A 4.8 kg battery stands in a well in the robot's base plate and must not jump out when the robot crosses a sill; allow 2 g upward. This part holds it down and carries two electronic units.

Zero is the base plate's top face, with x and y from the robot's centre. The pack is 166 × 184 about (0, −16) and its top is at 19.8. A foam pad 90 × 150 lies on it and should be squeezed to 2.8. Its lead, 8 thick, rises at (68, 60) from a strain relief 14 thick and 8 high.

The plate offers M5 threads at (±103, −66) and (±103, 34). Screw ends may show at (±103, −94) and (±103, 62). Openings for moving parts begin at x = ±113.

Above it go a circuit board, on (±50, −98) and (±50, −38), and a 240 g router, on (±55, −2) and (±55, 42), both with their undersides at 30.6. Yearly need: 1,000.

A hat section does both jobs: its middle presses the pad and its two flanges stand on the plate. I fold it from 1.5 mm DC01, 184 long. The underside of the middle is at 22.6, which is the pack's height plus the squeezed pad.

At 2 g the pack pushes up with 94 N. The pad puts that on the middle 90 of the 180 span, which bends the sheet by about 0.9 mm and stresses it to some 46 MPa, so thicker sheet would only add mass.

The flanges end at x = ±112, clear of the openings. Eight 5.5 holes take the four screws and clear the four screw ends. The units stand on pressed-in standoffs in 4.2 holes, so nobody has to hold a nut above the battery. They are pressed in after zinc plating. A 20 mm hole passes the lead.

The part in FreeCAD (millimetres):

```python
"""Battery cover. Heights are from the floor: the base plate's top face, zero in the brief, is at z = 102 here."""

import math
import FreeCAD as App
import Part
from FreeCAD import Vector

DOWN = Vector(0, 0, -1)
CLEAR = {3: 3.4, 4: 4.5, 5: 5.5, 6: 6.6}  # clearance holes
PLATE_Z = 96
PLATE_T = 6
PLATE_TOP = PLATE_Z + PLATE_T
SHEET_T = 2
COVER_T = 1.5
TRAY_W = 180
TRAY_Y = -16
TRAY_Z = 17
FLANGE_X = 112
FLANGE_SCREW_X = 103
TRAY_SCREW_DY, COVER_SCREW_DY = 78, 50
BATTERY_D = 184
BATTERY_H = 100
PAD_SQUEEZED = 2.8
BATTERY_LEAD = (68, 60)
BATTERY_Z = TRAY_Z + SHEET_T + PAD_SQUEEZED
COVER_Z = BATTERY_Z + BATTERY_H + PAD_SQUEEZED
BOARD_EDGE = 5
MOTION_BOARD, MOTION_BOARD_Y = (110, 70), -68
ROUTER_Y = 20
ROUTER_HOLES = (55, 22)


def corners(x, y, at=(0, 0)):
    return [(at[0] + s * x, at[1] + t * y) for t in (-1, 1) for s in (-1, 1)]


def board_holes(size, y=0):
    """One at each corner, and two more halfway along a long board."""
    across = size[1] / 2 - BOARD_EDGE
    return corners(size[0] / 2 - BOARD_EDGE, across, (0, y)) + [(0, y + s * across) for s in (-1, 1) if size[0] > 150]


def rounded(points):
    """Closed wire through (point, radius) pairs; the rounded corners are square."""
    edges = []
    last = points[-1][0]
    for i, (p, r) in enumerate(points):
        if r:
            back = (points[i - 1][0] - p).normalize()
            ahead = (points[(i + 1) % len(points)][0] - p).normalize()
            a, b = p + back * r, p + ahead * r
            middle = p + (back + ahead) * (r * (1 - math.sqrt(0.5)))
            edges.append(Part.LineSegment(last, a).toShape())
            edges.append(Part.Arc(a, middle, b).toShape())
            last = b
        else:
            edges.append(Part.LineSegment(last, p).toShape())
            last = p
    return Part.Wire(edges)


def through(points, d, top, t):
    return [Part.makeCylinder(d / 2, t, Vector(x, y, top), DOWN) for x, y in points]


TRAY_SCREWS, COVER_SCREWS = (corners(FLANGE_SCREW_X, dy, (0, TRAY_Y)) for dy in (TRAY_SCREW_DY, COVER_SCREW_DY))
ROUTER_SCREWS = corners(*ROUTER_HOLES, (0, ROUTER_Y))
MOTION_BOARD_SCREWS = board_holes(MOTION_BOARD, MOTION_BOARD_Y)
COVER_STANDOFFS = MOTION_BOARD_SCREWS + ROUTER_SCREWS


def hat(t, half, flange, z_middle, z_flanges, y0, y1):
    """A hat section along y: its middle at one height, its two flanges at another."""
    h = t / 2
    inside, outside = t, 2 * t  # bend radii
    outline = [
        # upper side
        (-flange, z_flanges + h, 0),
        (-half - h, z_flanges + h, inside),
        (-half - h, z_middle + h, outside),
        (half + h, z_middle + h, outside),
        (half + h, z_flanges + h, inside),
        (flange, z_flanges + h, 0),
        # lower side
        (flange, z_flanges - h, 0),
        (half - h, z_flanges - h, outside),
        (half - h, z_middle - h, inside),
        (-half + h, z_middle - h, inside),
        (-half + h, z_flanges - h, outside),
        (-flange, z_flanges - h, 0),
    ]
    profile = Part.Face(rounded([(Vector(x, y0, z), r) for x, z, r in outline]))
    return profile.extrude(Vector(0, y1 - y0, 0))


t = COVER_T
cover = hat(t, TRAY_W / 2, FLANGE_X, COVER_Z + t / 2, PLATE_TOP + t / 2, TRAY_Y - BATTERY_D / 2, TRAY_Y + BATTERY_D / 2)
cover = cover.cut(through(TRAY_SCREWS + COVER_SCREWS, CLEAR[5], PLATE_TOP + t, t))
cover = cover.cut(through(COVER_STANDOFFS, 4.2, COVER_Z + t, t) + through([BATTERY_LEAD], 20, COVER_Z + t, t))

result = cover
Part.show(result)
```
